On the end of a robot's ankle shaft sits a lever, and behind the lever two taper roller bearings. One piece must clamp the whole stack so that the bearings keep their setting.

The shaft is 7075 aluminium with a lobed spline, 25 mm at the root and 29.6 mm over the lobes. It ends 0.5 mm below the lever's outer face and may be tapped. The lever's hub is 44 mm across and turns with the shaft. At peak the rollers thrust with 4 kN. A connecting rod runs beside the lever, and at the end of its travel it passes 17.6 mm from the shaft's axis. The piece must come off for bearing service. We build 40 ankles a year.

The shaft ends short of the lever, so a plate screwed to the shaft presses on the lever and, through it, on the bearings. The rod limits its radius to 17.6 mm; I make it 34 mm across, which still bears on the lever outside the lobes and between them.

Six M3 screws on an 18 mm circle fit inside the 25 mm root, with 2 mm of metal outside the threads. At 1.5 N m each pulls 1.5 / (0.2 × 0.003) = 2.5 kN, 15 kN in all, against 4 kN of thrust.

The plate bridges from the screws at 9 mm radius to the lever beyond 12.5 mm, so it is 7 mm thick to resist dishing. It has a 6 mm hole in the middle. Turned from 7075-T6 bar and drilled.

The part in CadQuery (millimetres):

```python
"""Ankle end plate."""

import cadquery as cq

EDGE = 0.3  # broken edge of turned steps
M3_CLEAR = 3.4
WASHER_T = 7
END_PLATE, END_PLATE_CIRCLE = (6, 34), (6, 18)  # bore and diameter; count and circle of its screws

bore, outer = END_PLATE
count, pcd = END_PLATE_CIRCLE

plate = (
    cq.Workplane("XY")
    .circle(outer / 2)
    .circle(bore / 2)
    .extrude(WASHER_T)
    .edges("%CIRCLE")
    .chamfer(EDGE)
)

holes = (
    cq.Workplane("XY")
    .polarArray(pcd / 2, 180 / count, 360, count)
    .circle(M3_CLEAR / 2)
    .extrude(WASHER_T)
)

result = plate.cut(holes)
```
